Design the shaft that carries a robot's arm. Distances run outward from the outer face of its bearing pair. The pair has 12 mm bores, is 28 mm long overall, and its inner rings are 15.8 mm across; a 1 mm circlip holds it from behind. A slip clutch with 12 mm bores starts at 5 mm. Its steel discs need a flat, 11 mm across, and two M12 × 1 nuts close it at 32.3 mm. The arm's hub, 13 mm long to its flange and 18.5 mm in all, with a 10 mm bore right through, starts at 33.5 mm, and its set screw bears on a flat 9.2 mm across.

Wires with a 5 mm plug must pass right through. The clutch slips at 1.5 N m, and a sideways pull of 30 N acts on the arm 250 mm from the axis. 4,000 a year are needed.

The plug asks for a hollow shaft, and I give it a 6 mm bore. That leaves 2 mm of wall at the arm's seat, and 1.2 mm under its flat, the weakest place. The pull makes 30 × 250 = 7,500 N mm; with the flat taken off, the section has about 77 mm³, so the stress is near 97 MPa. Free-cutting steel takes that with ease and turns quickly from bar.

All steps fall outward from one collar, 15 mm across and 5 mm long. It sets the clutch's distance and touches only the bearing's inner ring. The bearing seats are 12.007 mm, a light press. Behind them lies an 11.5 mm groove for the circlip.

Beyond the collar the shaft stays 12 mm, where the nuts' thread is cut, and has the 11 mm flat along it. The arm's seat is 9.97 mm, so the hub slides on against a shoulder. Its flat starts 2 mm past that shoulder. Both flats are milled on the same side, in one setting. Both ends are chamfered by 0.5 mm.

CAD program (build123d, mm):

```python
"""Shoulder shaft. z runs outward, and the outer face of the bearing pair lies at z = 2."""

from build123d import *

THICK_SHEET = 2
BEARING_6901 = (12, 24, 6, 15.8)
SHOULDER_HOUSING = (26, (38, 38), (29, 29))
CLIP_12 = (11.5, 1, 1.8, 3.3)
SEAT = 0.007
SLIDE, LEAD_IN, SHAFT_TAIL = 0.03, 0.5, 3  # play of a hub, chamfers, shaft behind a bearing
GEAR_HUB_Z = 9
SHAFT_BORE, SHAFT_COLLAR, SHAFT_FLAT, SHAFT_THREAD = 6, 15, 11, (20, 35.5)  # M12 x 1 from z, to z
HUB_L = 13
HUB_BORE = 10
HUB_FLAT = 9.2


def turned(*steps, bore=0):
    """A shaft of steps (diameter, from z, to z), with a lead-in at both ends."""
    with BuildPart() as shaft:
        with BuildSketch(Plane.XZ) as section:
            Polygon((bore / 2, steps[0][1]), *[(d / 2, z) for d, *ends in steps for z in ends], (bore / 2, steps[-1][2]), align=None)
            chamfer([v for k in (0, -1) for v in section.vertices().group_by(Axis.Y)[k] if v.X > 0.1], LEAD_IN)
        revolve(axis=Axis.Z)
    return shaft.part


def journal(bearing, housing, clip):
    """The steps of a shaft through both bearings of a housing, with the circlip's groove behind them."""
    d, back, groove = bearing[0] + SEAT, -housing[0], -housing[0] - clip[1] - 0.1
    return (d, groove - SHAFT_TAIL + 1, groove), (clip[0], groove, back), (d, back, THICK_SHEET)


def cut_flat(d, across, start, end):
    """A flat on the +y side of a shaft."""
    with Locations((0, across - d / 2, start)):
        Box(2 * d, d, end - start, align=(Align.CENTER, Align.MIN, Align.MIN), mode=Mode.SUBTRACT)


CLUTCH_Z = GEAR_HUB_Z - THICK_SHEET
HUB_Z = SHAFT_THREAD[1]
HUB_FLAT_Z, SHAFT_END = HUB_Z + 2, HUB_Z + HUB_L + 2
SHAFT_STEPS = [*journal(BEARING_6901, SHOULDER_HOUSING, CLIP_12), (SHAFT_COLLAR, THICK_SHEET, CLUTCH_Z), (BEARING_6901[0], CLUTCH_Z, HUB_Z), (HUB_BORE - SLIDE, HUB_Z, SHAFT_END)]

with BuildPart() as shaft:
    add(turned(*SHAFT_STEPS, bore=SHAFT_BORE))
    cut_flat(BEARING_6901[0], SHAFT_FLAT, CLUTCH_Z, SHAFT_END)
    cut_flat(HUB_BORE, HUB_FLAT, HUB_FLAT_Z, SHAFT_END)

result = shaft.part
```
